Forty times a year, a lamp's window has to be held in the front wall of an outdoor robot.

- The window is a polycarbonate disc 54 mm across and 3 mm thick. It lies flush with the wall in a recess 54.6 mm across.
- A 46 × 2 mm O-ring under the disc must be squeezed into its groove, 1.6 mm deep.
- The wall offers six M4 threads, 8.6 mm deep, on a 67 mm circle about the lamp's axis, the first at 30°.
- The lamp shines through a 42 mm hole behind the disc; its beam must not be clipped.
- A neighbouring cover begins 44 mm from the lamp's axis.
- Rain, mud, immersion and knocks from branches.

A flat ring does this: it presses the disc down evenly and screws to the wall. At 40 a year it is turned from 6061-T6 bar, its screw holes are milled, and it is anodised against mud and water.

The bore is 46 mm, so the ring overlaps the disc by 4 mm all round yet stays outside the 42 mm light hole. The upper half of the bore opens at 45° to 52 mm, to keep the edge out of the beam.

The outside is 80 mm, which leaves 4 mm to the neighbouring cover. It is 6 mm thick. Counterbores 3.5 mm deep leave 2.5 mm under the heads, so an M4 × 10 screw reaches 7.5 mm into its 8.6 mm thread. The heads stand only 0.5 mm proud, and the outer rim is chamfered, so little catches on branches.

The part in CadQuery (millimetres):

```python
"""Lamp bezel."""

import cadquery as cq

CLEAR = {3: 3.4, 4: 4.5, 5: 5.5, 6: 6.6, 8: 9.0}
SPOTFACE = {4: 8.0, 5: 9.5, 6: 11.0, 8: 15.0}
BEZEL_T = 6
BEZEL_BEVEL = 3
BEZEL_SINK = 3.5
BEZEL_SCREWS = 6
LAMP_PORT = dict(bezel=80, circle=67, bore=46)


def turned(profile):
    """A solid of revolution about Z from (diameter, z) points."""
    return (
        cq.Workplane("XZ")
        .polyline([(d / 2, z) for d, z in profile])
        .close()
        .revolve(360, (0, 0, 0), (0, 1, 0))
    )


def bezel_profile(port):
    outside, bore = port["bezel"], port["bore"]
    return [
        (bore, 0),
        (outside, 0),
        (outside, BEZEL_T - 1),
        (outside - 2, BEZEL_T),
        (bore + 2 * BEZEL_BEVEL, BEZEL_T),
        (bore, BEZEL_T - BEZEL_BEVEL),
    ]


port = LAMP_PORT

ring = (
    turned(bezel_profile(port))
    .faces(">Z")
    .workplane(origin=(0, 0, BEZEL_T))
    .polarArray(port["circle"] / 2, 30, 360, BEZEL_SCREWS)
    .cboreHole(CLEAR[4], SPOTFACE[4], BEZEL_SINK)
)

result = ring
```
